- Rises under a moving microplate, holds a rubber blade against its wet underside, and collects the water for suction.
- Datum: top of the lifting slide, midway between its two M3 threads, which are 12 mm apart across the machine.
- Blade: 114 mm wide, 0.8 mm thick, flat and upright, its rear face 16 mm ahead of the datum. M3 screws from the front, at ±17 and ±51 mm, 12 mm up. It reaches 29 mm up, and its top 9 mm must be free to bend.
- Suction hose of 4 mm bore: its barb has an M6 thread 12 mm long and comes from below, 36 mm to the left.
- The carrier's window above is 121 mm wide.
- Water at 22 °C; wiped with 70% ethanol.
- Light load: the blade's bending only.
- One per machine, 150 a year.

Water and ethanol leave acetal unharmed, and it mills cleanly, threads included, so the part is one piece without a coating.

The body is a bar 116 x 10 x 20 mm, 2.5 mm clear of the window on each side. The blade is screwed to its front face and stands 9 mm free above it. Right behind the blade, a trough 112 x 5.4 mm and 4 mm deep takes what runs down. It holds about 2.4 mL and leaves walls of 2.3 mm.

The hose port comes up from below into the trough's floor: M6 for the barb, then a 5 mm bore. It lies between two blade screws, so the holes do not meet. The screw holes run right through the bar, 2.5 mm under the trough, so they do not leak. A foot 5 mm thick reaches back over the slide and takes its two M3 screws from above.

CAD program (build123d, mm):

```python
"""Wiper. The blade stands on its front face and gathers the water into the trough, where it is sucked off.

The origin is at the height of the datum but 11 mm ahead of it, in the middle of the bar's depth; the front looks toward -Y.
"""

from build123d import *

BARB_THREAD = 12
WIPER_H = 20
WIPER_PORT = -36
WIPER_FOOT = 11
BLADE_W = 114
TROUGH_DEEP = 4
BLADE_SCREWS = [(x, 12) for x in (-51, -17, 17, 51)]
UP = (0, 0, 1)
DOWN = (0, 0, -1)
FORE = (0, -1, 0)
CLEAR = {3: 3.4, 4: 4.5, 5: 5.5}
CUT = Mode.SUBTRACT


def seats(out, points):
    """Places on a face, with z pointing out of it."""
    return [Plane(p, z_dir=out).location for p in points]


def level(z, points, out=UP):
    return seats(out, [(x, y, z) for x, y in points])


def upright(y, points, out=FORE):
    return seats(out, [(x, y, z) for x, z in points])


def block(x, y, z, mode=Mode.ADD):
    with Locations((min(x), min(y), min(z))):
        Box(*(abs(b - a) for a, b in (x, y, z)), align=Align.MIN, mode=mode)


def drill(spots, d, depth):
    with Locations(*spots):
        Cylinder(d / 2, depth, align=(Align.CENTER, Align.CENTER, Align.MAX), mode=CUT)


def slab(size, radius, z, at=(0, 0), plane=Plane.XY, mode=Mode.ADD):
    """A rounded rectangle between two heights over a plane."""
    with BuildSketch(plane.offset(z[0])) as outline:
        with Locations(at):
            RectangleRounded(*size, radius)
    extrude(outline.sketch, z[1] - z[0], mode=mode)


WIPER_SCREWS = [(-6, WIPER_FOOT), (6, WIPER_FOOT)]

half = BLADE_W / 2 + 1
with BuildPart() as p:
    block((-half, half), (-5, 5), (0, WIPER_H))
    block((-half, half), (5, WIPER_FOOT + 5), (0, 5))
    slab((BLADE_W - 2, 5.4), 2.6, (WIPER_H - TROUGH_DEEP, WIPER_H), mode=CUT)
    drill(level(0, [(WIPER_PORT, 0)], DOWN), 6, BARB_THREAD + 1.5)
    drill(level(0, [(WIPER_PORT, 0)], DOWN), 5, WIPER_H - TROUGH_DEEP)
    drill(level(5, WIPER_SCREWS), CLEAR[3], 5)
    drill(upright(-5, BLADE_SCREWS), 3, 10)

result = p.part
```
